- Holds one hook of a tension spring that presses two fold rollers together. Each spring runs from a post on a fixed wall to a post on a swinging arm, and one kind of post should serve both.
- Datum: the face on which the post stands.
- Spring: 1.8 mm wire, hook eye 12.4 mm inside. The wire's middle lies 13 mm from the wall's face, and 8.8 mm from the arm's face.
- An M5 screw along the post's axis fixes it in both places.
- Pull: 54 N with the rollers shut, 88 N with them fully open, square to the axis. The hook turns a little as the arm swings.
- A moving plate passes 30 mm from the wall's face.
- Dry room, paper dust.
- 1,200 a year.

One post for two places has to accept the hook at 13 mm and at 8.8 mm from its foot. A groove from 7.5 to 14.5 mm takes the 1.8 mm wire at either height, so the spring hangs straight and no second part is needed.

The post is 12 mm in diameter, which lets the 12.4 mm eye slip over its end. The groove is 9 mm in diameter, and a 2.5 mm lip beyond it keeps the hook on. With 17 mm of length and the screw's head, it ends well short of the moving plate.

A 5.5 mm bore clears the M5 screw, which clamps the post on its full face. At the groove the wall post sees 88 N × 5.5 mm, about 8 MPa, so strength does not choose the steel. Free-cutting 11SMnPb30 does, turned from 12 mm bar in one go and zinc plated.

The part in FreeCAD (millimetres):

```python
"""Spring post."""

import FreeCAD as App
import Part
from FreeCAD import Vector

M3 = 3
M4 = 4
M5 = 5
M6 = 6
M12 = 12
CLEAR = {M3: 3.4, M4: 4.5, M5: 5.5, M6: 6.4, M12: 12.3}
SPRING_POST = 17
POST_D = 12
POST_GROOVE = 9

steps = [(POST_D, 7.5), (POST_GROOVE, 7), (POST_D, SPRING_POST - 14.5)]
bore = CLEAR[M5]
start = 0
edge = 0.3

cylinders = []
for d, length in steps:
    cylinders.append(Part.makeCylinder(d / 2, length, Vector(0, 0, start)))
    start += length
round_piece = cylinders[0].multiFuse(cylinders[1:]).removeSplitter()

end_edges = [
    e for e in round_piece.Edges
    if isinstance(e.Curve, Part.Circle)
    and min(abs(e.Curve.Center.z), abs(e.Curve.Center.z - start)) < 1e-6
]
round_piece = round_piece.makeChamfer(edge, end_edges)

result = round_piece.cut(Part.makeCylinder(bore / 2, start + 2, Vector(0, 0, -1)))
Part.show(result)
```
